Next to last in a servo's reduction train, this gear runs free on a hardened 1.5 mm pin and passes 0.21 N m at stall, at up to 176 rpm. Zero height is the top of the small gear that it rides on. It is driven by a 9-tooth acetal pinion (module 0.5, 25 degrees, shift +0.3), 9 mm to one side, from 4.5 to 7.95 mm; that pinion's 9.6 mm body lies below 4.5. It drives the output wheel (27 teeth, module 0.6, 25 degrees, shift -0.25), 10.8 mm to the other side, from 0 to 4.5 mm. Above that wheel stands a 7.1 mm collar on the same axis. A fixed face at 8.1 mm closes the stack. The train is greased, and 100,000 a year are needed.

At stall the output side carries 208 / 2.7 = 77 N on one small tooth. Over 4.5 mm of face that makes up to an estimated 86 MPa at the root, more than acetal stands, so this gear is PA6-GF30, injection moulded with all its teeth in one plate.

The 9-tooth pinion runs from 0 to 4.85 mm. The 27-tooth wheel follows up to 7.85, 0.35 mm above its neighbours' faces, which leaves 0.25 mm of end play under the fixed face. At 14.15 mm across, the wheel passes the output's collar with just under 0.2 mm.

Both tooth forces push the same way, 108 N together. The 1.55 mm bore therefore runs the full 7.85 mm, and bears with 108 / (1.5 x 7.85) = 9 MPa.

Between hub and rim the wheel is sunk to a 1.8 mm web. That evens out the thickness, and the gate's stub sits there, below the thrust face.

The model, in CadQuery:

```python
"""Gear 3."""

from math import acos, cos, pi, radians, sin, tan
import cadquery as cq

LEAD_IN, INSIDE_R = 0.3, 0.3
MESH_3 = (0.5, 9, 27, 0.3, 25, -0.05, 0.15)  # gear 2 to gear 3; the acetal pinion has the thicker teeth
MESH_4 = (0.6, 9, 27, 0.25, 25, 0.1, 0)  # gear 3 to the output
ADDENDUM, ROOT_FILLET_H = 0.95, 0.38  # modules
TIP_CLEARANCE = 0.09
END_PLAY, WHEEL_GAP = 0.15, 0.45  # over the output gear and gear 2, which rest on the deck; between wheels that overlap
STACK_PLAY = 0.25  # the end play of gears 1 and 3, which are stacked on one pin
GEAR_BORE = 1.55
GEAR_1_Z, GEAR_1_FACE, GEAR_2_FACE, GEAR_3_FACE, OUTPUT_FACE = 21.55, 0.9, 2, 3, 4.5
GEAR_2_Z = GEAR_1_Z + GEAR_1_FACE + WHEEL_GAP
GEAR_3_Z = OUTPUT_Z = GEAR_2_Z + GEAR_2_FACE + WHEEL_GAP
BELL_TOP_Z = OUTPUT_Z + OUTPUT_FACE
TRAIN_TOP_Z = BELL_TOP_Z + WHEEL_GAP + GEAR_3_FACE
THRUST_Z = TRAIN_TOP_Z + END_PLAY
GEAR_3_WHEEL_Z = THRUST_Z - STACK_PLAY - GEAR_3_FACE
GEAR_3_HUB_D, GEAR_3_RIM_D, GEAR_3_WEB = 4.6, 9.2, 1.8


def polar(r, angle):
    return r * cos(angle), r * sin(angle)


def tooth_outline(module, teeth, shift, pressure_angle, backlash):
    """Involute spur teeth with round roots; one tooth points along +X."""
    alpha = radians(pressure_angle)
    pitch_r = module * teeth / 2
    base_r = pitch_r * cos(alpha)
    tip_r = pitch_r + module * (ADDENDUM + shift)
    root_r = pitch_r - module * (ADDENDUM - shift) - TIP_CLEARANCE
    foot_r = max(root_r + ROOT_FILLET_H * module, base_r)
    base_half = (pi / 2 + 2 * shift * tan(alpha) - backlash) / teeth + tan(alpha) - alpha
    radii = [foot_r + (tip_r - foot_r) * share for share in (0, 0.15, 0.5, 1)]
    flank = [(r, base_half - tan(acos(base_r / r)) + acos(base_r / r)) for r in radii]
    step = 2 * pi / teeth
    outline = cq.Workplane("XY").moveTo(*polar(foot_r, -flank[0][1]))
    for k in range(teeth):
        rising = [polar(r, k * step - half) for r, half in flank]
        falling = [polar(r, k * step + half) for r, half in reversed(flank)]
        outline = (
            outline.spline(rising[1:], includeCurrent=True)
            .threePointArc(polar(tip_r, k * step), falling[0])
            .spline(falling[1:], includeCurrent=True)
            .threePointArc(polar(root_r, (k + 0.5) * step), polar(foot_r, (k + 1) * step - flank[0][1]))
        )
    return outline.close()


def pinion_outline(mesh):
    module, teeth, _, shift, pressure_angle, backlash, _ = mesh
    return tooth_outline(module, teeth, shift, pressure_angle, backlash)


def wheel_outline(mesh):
    module, _, teeth, shift, pressure_angle, _, backlash = mesh
    return tooth_outline(module, teeth, -shift, pressure_angle, backlash)


wheel_z = GEAR_3_WHEEL_Z - GEAR_3_Z
pinion = pinion_outline(MESH_4).extrude(wheel_z)
wheel = wheel_outline(MESH_3).extrude(GEAR_3_FACE).translate((0, 0, wheel_z))
recess = (
    cq.Workplane("XY", origin=(0, 0, wheel_z + GEAR_3_WEB))
    .circle(GEAR_3_RIM_D / 2)
    .circle(GEAR_3_HUB_D / 2)
    .extrude(GEAR_3_FACE - GEAR_3_WEB)
)
bore = (
    cq.Workplane("XZ")
    .polyline([
        (0, 0),
        (GEAR_BORE / 2 + LEAD_IN / 3, 0),
        (GEAR_BORE / 2, LEAD_IN),
        (GEAR_BORE / 2, wheel_z + GEAR_3_FACE),
        (0, wheel_z + GEAR_3_FACE),
    ])
    .close()
    .revolve(360, (0, 0), (0, 1))
)

result = (
    pinion.union(wheel)
    .cut(recess)
    .faces("|Z").faces(">Z[-2]").edges().fillet(INSIDE_R)
    .cut(bore)
)
```
